- Closes the filling neck of a drone's granule hopper. Opened by gloved hands at every refill, without tools.
- Datum: the neck's rim is z = 0; x forward, y left.
- Neck, outside corners: (-99, ±98), (-79, ±120), (124, ±120), (176, ±72), rounded to 20 mm. Its wall runs straight down to about z = -50.
- Five beads on the neck, 36 mm long and 4.5 mm proud, centred at (20, ±120), (150, ±96) and (-99, 0). They stand out fully from z = -29 to -22; their undersides slope 30°.
- Foam gasket, 6 mm thick and 8 mm wide, is glued under the lid's roof and seals on the rim when squeezed by 2 mm.
- Propeller wash, rain, sun, fertiliser dust.
- 2,000 a year.

The beads invite a snap fit, so the lid needs no latch or hinge. ASA is springy enough for that and stands the sun. I injection mould it with 2.5 mm walls.

The skirt widens at z = -30 into a band that reaches down to -42. The band's upper edge is the catch: it clears the neck by 3.2 mm, so each bead laps over it by 1.3 mm. The 30° slope lets it go with a firm pull. Above the band, five windows 39 mm wide make room for the beads and show whether they have caught. The mould's core passes inside the band to form them, so there are no slides.

The roof's underside is 4 mm above the rim, which squeezes the 6 mm gasket by 2. Its spring keeps the band up against the beads, without rattle.

Two panels raised by 3 mm stiffen the wide roof. Four ribbed ears, 18 mm wide, give gloved fingers a hold at front and rear.

The part in CadQuery (millimetres):

```python
"""Hopper lid. Snaps over five beads on the neck, which show in its windows. Here the neck's rim lies at z = 741."""

import math
import cadquery as cq

WALL = 2.5
NECK_TOP = 741
NECK_R = 20
GASKET_T = 6
GASKET_SQUEEZE = 2
NECK = [(-99, -98), (-79, -120), (124, -120), (176, -72), (176, 72), (124, 120), (-79, 120), (-99, 98)]
LUG_L = 36
LUG_Z = 711
LUG_H = 14
LUG_PROUD = 4.5
LID_RIM_Z = 699
LID_EARS, LID_EAR = [(-1, 68), (1, 45)], (12, 18)  # at the rear and the front, how far from the middle; reach, width
LUG_HOLD = 1.3
DRAFT = 1
Z = cq.Vector(0, 0, 1)
SIDES = (-1, 1)


def tan(angle):
    return math.tan(math.radians(angle))


def both_sides(spots):
    return [(x, side * y) for x, y in spots for side in SIDES]


def rect(length, width, x=0, y=0):
    return [(x + i * length / 2, y + j * width / 2) for i, j in ((-1, -1), (1, -1), (1, 1), (-1, 1))]


def outline(points, r, inset, z):
    """A closed wire along points (x, y) with corners of radius r, drawn inward by inset."""
    return cq.Workplane("XY", origin=(0, 0, z)).polyline(points).close().offset2D(-r).offset2D(r - inset).val()


def prism(points, z0, z1, r, draft, inset=0):
    """A rounded outline that narrows by draft on the way from z0 to z1."""
    ends = [outline(points, r, inset, z0), outline(points, r, inset + (z1 - z0) * tan(draft), z1)]
    return cq.Workplane(obj=cq.Solid.makeLoft(ends, True))


LID_BAND, LID_TOP, LID_BUMP_AT = LUG_PROUD - LUG_HOLD, NECK_TOP + GASKET_T - GASKET_SQUEEZE + WALL, (36, 52)


def on_neck(a, b, spot=None):
    """A place on the neck's face from corner a to corner b, at its middle unless given; x points outward."""
    a, b = cq.Vector(*a), cq.Vector(*b)
    return cq.Plane(spot or ((a + b) * 0.5).toTuple(), (b - a).cross(Z).toTuple(), (0, 0, 1))


LUGS = [on_neck(*NECK[1:3], (20, NECK[1][1], 0)), on_neck(*NECK[5:7], (20, NECK[5][1], 0)), on_neck(*NECK[2:4]), on_neck(*NECK[4:6]), on_neck(NECK[7], NECK[0])]


def lid_crown():
    return prism(NECK, LUG_Z - WALL, LID_TOP, NECK_R, 0.6, -0.6 - WALL)


def lid_ear():
    """An ear reaching along +x from the neck's face at x = 0, on two drafted gussets."""
    reach, width = LID_EAR
    ear = prism(rect(reach + 2, width, reach / 2 + 5), LID_RIM_Z, LID_RIM_Z + WALL, 2, DRAFT)
    gusset = [(2, LID_RIM_Z + 1), (reach + 5, LID_RIM_Z + 1), (reach + 4, LID_RIM_Z + 11), (2, LID_TOP - 6)]
    foot, head = 2.4 / 2, 2.4 / 2 - (LID_TOP - LID_RIM_Z) * tan(0.6)
    for j in SIDES:
        y = j * (width / 2 - 2.5)
        rib = (
            cq.Workplane("YZ")
            .polyline([(y - foot, LID_RIM_Z), (y + foot, LID_RIM_Z), (y + head, LID_TOP), (y - head, LID_TOP)])
            .close()
            .extrude(30, both=True)
        )
        ear = ear.union(cq.Workplane("XZ").polyline(gusset).close().extrude(width, both=True).intersect(rib))
    return ear


step, top = LUG_Z, LID_TOP
lid = lid_crown().faces(">Z").edges().chamfer(2)
lid = lid.union(prism(NECK, LID_RIM_Z, step, NECK_R, 0.6, -LID_BAND - WALL - 0.1))

ear = lid_ear()
for end, y in both_sides(LID_EARS):
    turned = ear.rotate((0, 0, 0), (0, 0, 1), 180) if end < 0 else ear
    lid = lid.union(turned.translate((NECK[0 if end < 0 else 3][0], y, 0)))

lid = lid.cut(prism(NECK, LID_RIM_Z, step - WALL, NECK_R, 0.6, -LID_BAND - 0.1))
lid = lid.cut(prism(NECK, step - WALL, top - WALL, NECK_R, 0.6, -0.6))

window_z = step - WALL - 1
for at in LUGS:
    window = cq.Workplane(at).box(2 * LID_BAND, LUG_L + 3, LUG_Z + LUG_H - window_z, centered=(True, True, False))
    lid = lid.cut(window.translate((0, 0, window_z)))

for x, y in both_sides([LID_BUMP_AT]):
    lid = lid.union(prism(rect(200, 44, x, y), top - 1, top + 3, 14, 20))
    lid = lid.cut(prism(rect(200, 44, x, y), top - WALL - 0.5, top + 3 - WALL, 14, 20, 2))

result = lid
```
